- Function: carry a 13.2 kV conductor through a transformer's front wall, insulated and oil-tight, and take a rubber cable elbow outside.
- Datum: outer seat face, with the axis square to it; + is outward.
- Wall: earthed steel from 0 to −10 mm, hole 65 mm.
- Conductor: copper, 18 mm in diameter from −80 to +48, then 16 mm to +102, with a 14 mm waist at −53 to −59 and a knurl at −64 to −76. The insulation is fixed to it.
- Elbow: IEEE 386, 200 A cone, 31 mm at the tip to 32.5 mm over 48 mm, tip at +110; behind it a collar of 48.5 mm, 14 mm long. The elbow's 7.9 mm pin passes through the tip into a socket in the conductor's end.
- Three studs on a 111 mm circle, with weld collars 15 mm across.
- Clamp ring: bore 71 mm, with three notches 10.5 mm wide midway between the studs.
- Flat gasket, 5 mm thick, to be squeezed to 4 mm.
- Impulse 95 kV. Oil inside, weather outside.
- 1,800 a year.

Any joint between conductor and insulator could leak or spark, so the epoxy is cast round the conductor in one piece. The waist fills with resin and locks it lengthwise, and the knurl keeps it from turning. Pressure gelation suits this: it feeds the resin as it shrinks, and 1,800 a year pay for the mould. The mould parts square to the axis, so no seam runs along the cone.

In the wall the body is about 63 mm across, which leaves over 22 mm of resin round the copper. On the oil side it tapers to 40 mm.

The flange is 94 mm, just inside the studs' weld collars. Its gasket recess is 4 mm deep, so the rim lands solid on the seat when the gasket has its squeeze, and the nuts can't crush it further.

Three nibs, 5 mm high, enter the clamp ring's notches and stop the bushing turning when its terminal is tightened.

CAD program (FreeCAD, mm):

```python
"""HV bushing. Cast in one piece from its oil end to the outer cone A, 200 A deadbreak, which takes the rubber elbow."""

import math

import FreeCAD as App
import Part
from FreeCAD import Vector

WELL_HOLE = 65
WELL_FLANGE, WELL_RECESS, WELL_NOSE = 94, 86, 70
HV_TAIL = -80
HV_TIP = 110
SOCKET_AT = HV_TIP - 8
CONE_TIP, CONE_FOOT, CONE_L, CONE_COLLAR, CONE_COLLAR_L = 31, 32.5, 48, 48.5, 14  # outer cone A
SEAL_T = 4
FLANGE_T = 14
NIB = (10, 10, 5)


def outline(corners):
    """A closed wire through corners of (point, corner radius)."""
    bends = []
    for i, (point, radius) in enumerate(corners):
        if not radius:
            bends.append((point, None, point))
            continue
        back = (corners[i - 1][0] - point).normalize()
        ahead = (corners[(i + 1) % len(corners)][0] - point).normalize()
        half = back.getAngle(ahead) / 2
        reach = radius / math.tan(half)
        middle = point + (back + ahead).normalize() * (radius / math.sin(half) - radius)
        bends.append((point + back * reach, middle, point + ahead * reach))
    edges = []
    for i, (start, middle, end) in enumerate(bends):
        if middle is not None:
            edges.append(Part.Arc(start, middle, end).toShape())
        edges.append(Part.LineSegment(end, bends[(i + 1) % len(bends)][0]).toShape())
    return Part.Wire(edges)


def half_section(points):
    """The outline of a round piece, as (radius, z) or (radius, z, corner radius)."""
    return Part.Face(outline([(Vector(p[0], 0, p[1]), p[2] if len(p) > 2 else 0) for p in points]))


def rounded_rectangle(x, length, width, radius, z):
    """A rectangle with its centre at (x, 0, z)."""
    u, v = length / 2, width / 2
    return outline([(Vector(x + a, b, z), radius) for a, b in ((-u, -v), (u, -v), (u, v), (-u, v))])


STUD_ANGLES = (90, 210, 330)
HV_STEM = [(9, HV_TAIL), (9, -61), (7, -59), (7, -53), (9, -51), (9, 48), (8, 50), (8, SOCKET_AT)]  # the waist keys it lengthwise in the resin
NIB_ANGLE = STUD_ANGLES[0] + 60


def bushing(upper, lower, nose, flange, recess, hole):
    """The flange's rim comes up solid on the seat, round the gasket's recess. Three nibs key it in the clamp."""
    top = SEAL_T + FLANGE_T
    section = half_section([*upper, (nose / 2, top), (flange / 2 - 0.5, top, 1), (flange / 2, 0), (recess / 2 + 0.2, 0), (recess / 2, SEAL_T), (hole / 2 - 0.5, SEAL_T), *lower])
    body = section.revolve(Vector(0, 0, 0), Vector(0, 0, 1), 360)
    draft = NIB[2] * math.tan(math.radians(2))
    nib = Part.makeLoft([
        rounded_rectangle(nose / 2, NIB[0], NIB[1], 1.5, top),
        rounded_rectangle(nose / 2, NIB[0] - 2 * draft, NIB[1] - 2 * draft, 1.5 - draft, top + NIB[2]),
    ], True, True)
    nibs = [nib.rotated(Vector(0, 0, 0), Vector(0, 0, 1), NIB_ANGLE + i * 120) for i in range(3)]
    return body.multiFuse(nibs).removeSplitter()


foot, collar = HV_TIP - CONE_L, HV_TIP - CONE_L - CONE_COLLAR_L
cone = [(5, SOCKET_AT), (5.2, HV_TIP), (CONE_TIP / 2, HV_TIP), (CONE_FOOT / 2, foot), (CONE_COLLAR / 2, foot), (CONE_COLLAR / 2, collar), (WELL_NOSE / 2 - 1, collar, 4)]

result = bushing([*HV_STEM, *cone], [(WELL_HOLE / 2 - 1.5, -22, 20), (20, HV_TAIL + 3, 4)], WELL_NOSE, WELL_FLANGE, WELL_RECESS, WELL_HOLE)
Part.show(result)
```
